Small job: a tab to hold a single cable to a steel frame member on a rail cart. The cable is 9 or 15 mm thick and runs parallel to the member's face, its centreline 24 mm out from that face. It is held by a standard cable tie, 4.8 mm wide and 1.2 mm thick. The cable doesn't move at this point, but the cart shakes, and the tie mustn't creep along or let the cable turn. There's grit about. 240 a year.

A tie round a plain bar would slide, so the tab has two slots with a web between them, and the tie goes down one and up the other. The web is 15 mm wide, as wide as the thicker cable, so the tie's sides stand nearly straight and draw the cable flat onto the plate. Each slot is 5 x 8 mm: the 4.8 mm tie passes easily and can shift only about 3 mm along the cable.

The tab is a flat, laser-cut piece of 5 mm S235, 44 x 40 mm, welded along one edge. The slots' middle is 24 mm from that edge, which leaves 16.5 mm of air between the thick cable and the member. The two free corners are rounded to 8 mm so they don't cut hands. They don't save the sheath: the cable leaves the plate over its two straight ends, and the tie bends round the rims of the slots. Left square from the laser, these edges would chafe both on a shaking cart with grit about. So the slots and the whole outline, all but the welded edge, have their edges broken by 0.5 mm on both faces before the tab is welded on.

CAD program (CadQuery, mm):

```python
"""Tie tab. Its edge toward +X is welded to the frame."""

import cadquery as cq

ANGLE_T = 5
TIE_WEB = 15
TIE_SLOT = (5, 8)
TIE_TAB_W, TIE_DROP = 40, 24
EDGE_BREAK = 0.5


def tie_slots():
    """Two slots for a tie round a cable that runs along Y on z = 0."""
    return (
        cq.Workplane("XY")
        .rarray(TIE_WEB + TIE_SLOT[0], 1, 2, 1)
        .rect(*TIE_SLOT)
        .extrude(-ANGLE_T)
    )


half = TIE_TAB_W / 2
piece = (
    cq.Workplane("XY", origin=(-half, 0, -ANGLE_T))
    .box(half + TIE_DROP, TIE_TAB_W, ANGLE_T, centered=(False, True, False))
    .edges("|Z")
    .edges("<X")
    .fillet(8)
    .cut(tie_slots())
)
# Cable and tie bear on these edges; only the welded one, farthest toward +X, stays square
piece = piece.faces("<Z or >Z").edges("not >X").chamfer(EDGE_BREAK)

result = piece
```
